Two free-running wheels at the back of a floor vehicle need a common, fixed axle.

- Walls: 4 mm steel, inner faces 240 mm either side of the middle, each with a 20.3 mm hole, 62.5 mm above the floor.
- Wheels: ball bearings with a 20 mm bore; hubs 60 mm long, centred 202 mm either side of the middle. Loose spacers place them.
- Ends: a cap 44 mm in diameter and 6 mm thick covers each hole from outside. It is bored for a countersunk M8 × 20 screw.
- Load: 1,000 N on each wheel, and twice that over a floor joint.
- Fitting: it is pushed through walls, spacers and wheels from one side.
- Quantity: 40 a year, used indoors.

A plain bar does this job, since the spacers already place the wheels. Each wheel's load acts 40 mm inside the middle of its wall. Over a joint that bends the axle by 2,000 N × 40 mm = 80 N m, and on 20 mm of diameter this is 80,000 / 781 = 102 MPa. C45 carries that easily.

The diameter is 19.96 mm, ground centreless from bright bar. The 0.04 mm of play lets the axle slide through four bearings by hand. Both ends have a 0.5 mm chamfer, which finds the bores.

The length is 488 mm, flush with the walls' outer faces, so each cap bears on the axle's end and on the wall around it. The M8 threads are 18 mm deep; the screw enters by 14 mm. There is no shoulder, groove or flat, and the bar can go in from either side.

The model, in FreeCAD:

```python
"""Rear axle, drawn upright: z runs across the vehicle, from the middle between the walls, and the axle's centre line is x = y = 0."""

import FreeCAD as App
import Part
from FreeCAD import Vector

UP = Vector(0, 0, 1)
DOWN = Vector(0, 0, -1)
PITCH = {3: 0.5, 4: 0.7, 5: 0.8, 6: 1, 8: 1.25, 10: 1.5, 12: 1, 16: 1.5, 20: 1.5}  # M12, M16 and M20 are fine threads here
LEAD_IN = 0.5  # chamfer on seats and shaft ends
WALL_Y = 240
WALL_T = 4
SKIN_Y = WALL_Y + WALL_T
REAR_BORE = 20  # bearings' bore, for the axle
AXLE_PLAY = 0.04


def holes(shape, d, points, depth, way=DOWN):
    """Holes that start at the points and run the given way."""
    return shape.cut([Part.makeCylinder(d / 2, depth, p, way) for p in points])


def tapped(shape, d, points, depth, way=DOWN):
    """Blind threads, drilled three pitches deeper."""
    shape = holes(shape, d, points, depth, way)
    return holes(shape, round(d - PITCH[d], 1), points, depth + 3 * PITCH[d], way)


axle = Part.makeCylinder((REAR_BORE - AXLE_PLAY) / 2, 2 * SKIN_Y, Vector(0, 0, -SKIN_Y))
axle = axle.makeChamfer(LEAD_IN, [e for e in axle.Edges if isinstance(e.Curve, Part.Circle)])
axle = tapped(axle, 8, [Vector(0, 0, SKIN_Y)], 18)
axle = tapped(axle, 8, [Vector(0, 0, -SKIN_Y)], 18, UP)

result = axle
Part.show(result)
```
